- The white side wall of a robot's head, which also holds a dark visor. Datum: the head's turning axis and the top face of its base plate.
- Outline shared with the covers above and below: an oval, 264 mm wide and 220 mm deep.
- Lower cover's rim: a plane 11 mm below the datum on the axis, sloping 16 degrees down to the front. Upper cap's rim: 48 mm above, sloping 3 degrees down to the front.
- Base plate: M3 threads 113 mm to each side and 20 mm back, and 90 mm to each side and 62 mm forward. Its front edge runs straight across, 80 mm forward.
- Visor: 2 mm thick, flush outside, bonded. Its lower edge lies about 12 mm below the datum in front. A camera looks out through it, its lens no lower than 21 mm above the datum; the base plate's edge should stay hidden.
- Cap: two lugs inside the back wall, 25 mm to each side, 43 mm up, for 2.9 mm screws from outside.
- Indoors, touched and wiped. 200 a year.

This is the part that people look at, so it is moulded in ABS and painted. The ABS is black, and only the outside is painted white, over a light primer. The ledge and the inside are masked, since white would show through the visor; the glue then also holds on bare ABS. The price is that a scratch through the paint shows black. The outside narrows upward by 0.6 degrees; the inside opens both ways from a waist just above the base plate, where the mould's halves meet.

The visor settles the wall. It lies in a ledge 2.15 mm deep, which is its own 2 mm and the glue. At the waist the wall is 4.3 mm thick, so as much ABS remains behind the ledge as is cut away. Further up the two faces draw together, and 1.2 mm remains at the top of the visor's ends.

Behind the visor the wall continues to 15 mm above the base plate. Above that it is open for the camera, with a 6 mm lap at the visor's ends to glue to. A pocket in the sill, 12 mm long and 0.6 mm deep, takes what is left of the visor's gate.

The wall behind the visor is this high to hide the base plate's front edge, which lies 26 mm behind it. Over a wall of 4.5 mm the edge would show to anyone who looks down by more than 10 degrees, as a standing visitor close by does. At 15 mm the wall hides the edge up to 30 degrees from straight ahead, and still ends 6 mm below the camera's lens. It is not enough alone. The edge is 1.32 m above the floor, and a tall visitor with eyes at 1.7 m, 0.5 m in front of it, looks down by 38 degrees and still sees it. So the base plate's designer is asked to have the plate's front edge, 4 mm high, and its whole top face painted matt black, with the holes plugged, to be lost in the dark behind the visor.

Four inner lugs, 3 mm thick, are screwed down to the base plate. The cap's screws sit in seats 1.6 mm deep at the back, where visitors seldom look; their pan heads are 2.4 mm high and stand 0.8 mm out. These seats and holes lie across the mould's draw, so they are drilled in a jig after moulding.

The part in CadQuery (millimetres):

```python
"""Head bowl. It faces -y. Its origin is on the floor, under the head's turning axis; the base plate's top face is at z = 1316."""

import math
import cadquery as cq

WALL = 3  # thickness of the lugs, and how far under the skin they end
LEAN = 0.6
GAP = 0.3  # between covers
BOND = 0.15  # glue line
PLATE = 4
CLEAR = {2.5: 2.9, 3: 3.4, 4: 4.5, 5: 5.5, 6: 6.6}  # ISO 273 clearance holes


def pair(x, *rest):
    """A point on the robot's left and its twin on the right."""
    return [(x, *rest), (-x, *rest)]


def sin(angle):
    return math.sin(math.radians(angle))


def cos(angle):
    return math.cos(math.radians(angle))


def tan(angle):
    return math.tan(math.radians(angle))


SHOULDER_Z = 1220
HEAD_Z = 1312
HEIGHT, HEAD_A, HEAD_B = 1400, 132, 110
CHIN_Z = 1305
CHIN_TILT = 16
BROW_Z, BROW_TILT, VISOR_Z = 1364, 3, 1335
CHIN = cq.Plane((0, 0, CHIN_Z), (1, 0, 0), (0, -sin(CHIN_TILT), cos(CHIN_TILT)))
BROW = cq.Plane((0, 0, BROW_Z), (1, 0, 0), (0, -sin(BROW_TILT), cos(BROW_TILT)))
VISOR_T, BOWL_T, VISOR_LAP = 2, 4.3, 6
VISOR_END = [(-64, 1298), (-47, 1340), (-30, 1367)]  # y and z along its raked end
GATE_POCKET, GATE_LIP = (12, 0.6), 0.8  # length and depth of the relief under the visor's gate, and the skin that hides it
VISOR_BACK = 15  # height above the base plate of the wall behind the visor, which hides the plate's front edge
HEAD_TOP = HEAD_Z + PLATE
BOWL_WAIST = HEAD_TOP + WALL / 2
BOWL_HOLES = pair(113, 20) + pair(90, -62)
CAP_SCREWS = pair(25, 106, 1359)


def block(x0, x1, y0, y1, z0, z1):
    """A box between two corners."""
    center = ((x0 + x1) / 2, (y0 + y1) / 2, (z0 + z1) / 2)
    return cq.Workplane("XY", origin=center).box(abs(x1 - x0), abs(y1 - y0), abs(z1 - z0))


def bosses(d, points, start, end, plane="XY"):
    """Round bosses at points of a plane, between two heights above it."""
    return cq.Workplane(plane).workplane(offset=start).pushPoints(points).circle(d / 2).extrude(end - start)


def visor_field(inset=0):
    """What the visor covers: its lower edge runs along the chin, and its ends rake backward, cut across the wall so that they are blunt."""
    front = (
        cq.Workplane("XZ", origin=(0, 0, VISOR_Z + inset))
        .moveTo(HEAD_A, 0)
        .vLine(60)
        .hLine(-2 * HEAD_A)
        .vLine(-60)
        .ellipseArc(HEAD_A, HEAD_B * tan(CHIN_TILT), 180, 360)
        .close()
        .extrude(HEAD_A)
    )
    low, middle, high = [(y - inset, z) for y, z in VISOR_END]
    side = (
        cq.Workplane("YZ")
        .moveTo(*low)
        .threePointArc(middle, high)
        .hLine(-HEAD_A)
        .lineTo(low[0] - HEAD_A, low[1])
        .close()
        .extrude(2 * HEAD_A, both=True)
    )
    return front.intersect(side)


def head_oval(inset):
    """The head's upright wall, inset under its skin at the waist, and narrowing upward by LEAN."""
    low, high = [inset + (z - BOWL_WAIST) * tan(LEAN) for z in (SHOULDER_Z, HEIGHT)]
    return (
        cq.Workplane("XY", origin=(0, 0, SHOULDER_Z))
        .ellipse(HEAD_A - low, HEAD_B - low)
        .workplane(offset=HEIGHT - SHOULDER_Z)
        .ellipse(HEAD_A - high, HEAD_B - high)
        .loft(ruled=True)
    )


def make_head_bowl():
    """The white band; the visor lies on a ledge in its front, whose sill is relieved for what is left of the visor's gate."""
    (length, depth), sill = GATE_POCKET, VISOR_Z - HEAD_B * tan(CHIN_TILT)
    above_chin = cq.Workplane(CHIN).workplane(offset=GAP).rect(600, 600).extrude(300)
    below_brow = cq.Workplane(BROW).rect(600, 600).extrude(-300)
    a, b = HEAD_A - BOWL_T, HEAD_B - BOWL_T
    flare = 60 * tan(LEAN)
    cavity = (
        cq.Workplane("XY", origin=(0, 0, BOWL_WAIST - 60))
        .ellipse(a + flare, b + flare)
        .workplane(offset=60)
        .ellipse(a, b)
        .workplane(offset=60)
        .ellipse(a + flare, b + flare)
        .loft(ruled=True)
    )
    bowl = head_oval(0).intersect(above_chin).intersect(below_brow).cut(cavity)

    pocket = block(-length / 2, length / 2, -HEAD_A, -HEAD_B + 2 * BOWL_T, sill - depth, sill + 1).intersect(head_oval(GATE_LIP))
    bowl = bowl.cut(visor_field().union(pocket).cut(head_oval(VISOR_T + BOND)))
    above_back = block(-2 * HEAD_A, 2 * HEAD_A, -2 * HEAD_A, 2 * HEAD_A, HEAD_TOP + VISOR_BACK, HEIGHT)
    bowl = bowl.cut(visor_field(VISOR_LAP).intersect(above_back))

    for x, y in BOWL_HOLES:
        lug = block(x - math.copysign(5, x), math.copysign(HEAD_A, x), y - 10, y + 10, HEAD_TOP, HEAD_TOP + WALL)
        bowl = bowl.union(lug.intersect(head_oval(WALL)))
    bowl = bowl.cut(bosses(CLEAR[3], BOWL_HOLES, HEAD_TOP, HEAD_TOP + WALL))
    for x, y, z in CAP_SCREWS:
        bowl = bowl.cut(bosses(6.5, [(x, z)], -HEAD_B, -y, "XZ"))
        bowl = bowl.cut(bosses(3.2, [(x, z)], -HEAD_B, BOWL_T - y, "XZ"))
    return bowl


result = make_head_bowl()
```
